Design the support that carries one side of a small flat roof above a survey boat's deck. Datum: the top of a 25 mm square stainless side rail, midway between the support's two feet.

- The feet are welded to the rail 294 mm fore and aft of the datum, over vent holes.
- The roof's underside is 337.5 mm up. Three M5 bolts hold it, at -70, 0 and 70 mm along the boat, on a line 63 mm inboard of the rail.
- Each bolt passes a welded bush of 8 mm outside diameter.
- Space more than 90 mm inboard of the rail stays clear, because a box lid slides out there.
- Roof and instruments weigh 5 kg, shared by two supports. Allow three times that in any direction.
- Salt spray; hands will grab it.

The workshop needs 20 a year.

One bent tube gives both legs and the roof's seat without a joint between the feet. I choose stainless 316, 20 x 1.5 mm, which welds to the rail and needs no paint.

Each leg rises plumb for about 122 mm, then leans inward and toward the middle, and meets a level top. The top's outer face lies at 337.5 mm. Its inboard side is 73 mm from the rail line, inside the 90 mm allowed.

All four bends have a centre-line radius of 50 mm, two and a half diameters, so one die makes them. The top stays straight for about 103 mm each side of the middle, and the outer bolts at 70 mm sit on straight tube. The holes are 8.1 mm for the bushes and are drilled after bending, in a jig.

A sideways 75 N at the top gives 24.6 N m at the feet. Two legs of 375 mm³ each then see 33 MPa.

CAD program (build123d, mm):

```python
"""Roof hoop."""

from build123d import *

FRAME_Z, TUBE_D, TUBE_WALL = 260, 20, 1.5
RAIL = 25  # square tube
RAIL_Y = 285
BUSH_HOLE = 8.1
HOOP_FOOT = 294  # half length at the rail
HOOP_TOP = 126  # half length under the roof
HOOP_Y = 222
HOOP_KNEE_Z = 415
HOOP_BEND = 50  # centre-line radius
HOOP_BOLTS = (-70, 0, 70)
ROOF_Z = 613
ROOF_T = 3
RAIL_TOP = FRAME_Z + RAIL / 2
HOOP_LEAN, HOOP_RISE = RAIL_Y - HOOP_Y, ROOF_Z - ROOF_T - TUBE_D / 2 - RAIL_TOP
HOOP_HALF = [(HOOP_FOOT, 0, 0), (HOOP_FOOT, 0, HOOP_KNEE_Z - RAIL_TOP), (HOOP_TOP, HOOP_LEAN, HOOP_RISE)]
HOOP_PATH = [*HOOP_HALF, *[(-x, y, z) for x, y, z in reversed(HOOP_HALF)]]

with BuildPart() as hoop:
    with BuildLine() as path:
        FilletPolyline(*HOOP_PATH, radius=HOOP_BEND)
    with BuildSketch(Plane(HOOP_PATH[0])):
        Circle(TUBE_D / 2)
        Circle(TUBE_D / 2 - TUBE_WALL, mode=Mode.SUBTRACT)
    sweep(path=path.wire())
    with Locations(*[(x, HOOP_LEAN, HOOP_RISE) for x in HOOP_BOLTS]):
        Hole(BUSH_HOLE / 2)

result = hoop.part
```
